- Meets a foam buffer when a gantry's carriage overruns its travel.
- Datum: the middle of the edge it sits on. That edge belongs to an aluminium plate 15 mm thick and has M5 threads 12 mm either side of the datum, along the edge.
- Buffer: 30 mm across, centred on the datum, pressing square to the edge with up to 4.5 kN.
- A gear rack passes on one side, 18.5 mm from the datum across the plate's thickness. Nothing may touch it.
- Nothing may stand proud of the striking face, or it will cut the foam.
- Coolant mist and oil.
- Needed: 240 a year.

The buffer is twice as wide as the edge behind it, so without a striker the edge would bite into the foam. A plate of 40 × 32 mm covers the whole buffer face and still leaves 2.5 mm to the rack.

The buffer's rim overhangs the 15 mm edge by 7.5 mm. At 4,500 N over 707 mm², 6.4 MPa, the bending stress at the edge is 6 × 6.4 × 7.5² / 2 / 5² = 43 MPa in 5 mm steel. At 2 mm it would be about 270 MPa, and S235 would yield. The 5 mm also take a countersink 2.9 mm deep, so the two M5 heads stay below the face.

It is laser-cut with 4 mm corners, drilled, tumbled so that no sharp edge meets the foam, and zinc plated.

The part in CadQuery (millimetres):

```python
"""Striker."""

import cadquery as cq

CLEAR = {3: 3.4, 4: 4.5, 5: 5.5, 6: 6.6, 8: 9, 10: 11, 12: 13.5, 16: 17.5}  # ISO 273 clearance holes
STRIKER, STRIKER_SCREWS = (40, 32, 5), (-12, 12)  # it covers the whole face of a buffer


def make_striker():
    return (
        cq.Workplane("XY")
        .box(*STRIKER, centered=(True, True, False))
        .edges("|Z")
        .fillet(4)
        .faces(">Z")
        .workplane(origin=(0, 0, STRIKER[2]))
        .pushPoints([(x, 0) for x in STRIKER_SCREWS])
        .cskHole(CLEAR[5], 11.3, 90)
    )


result = make_striker()
```
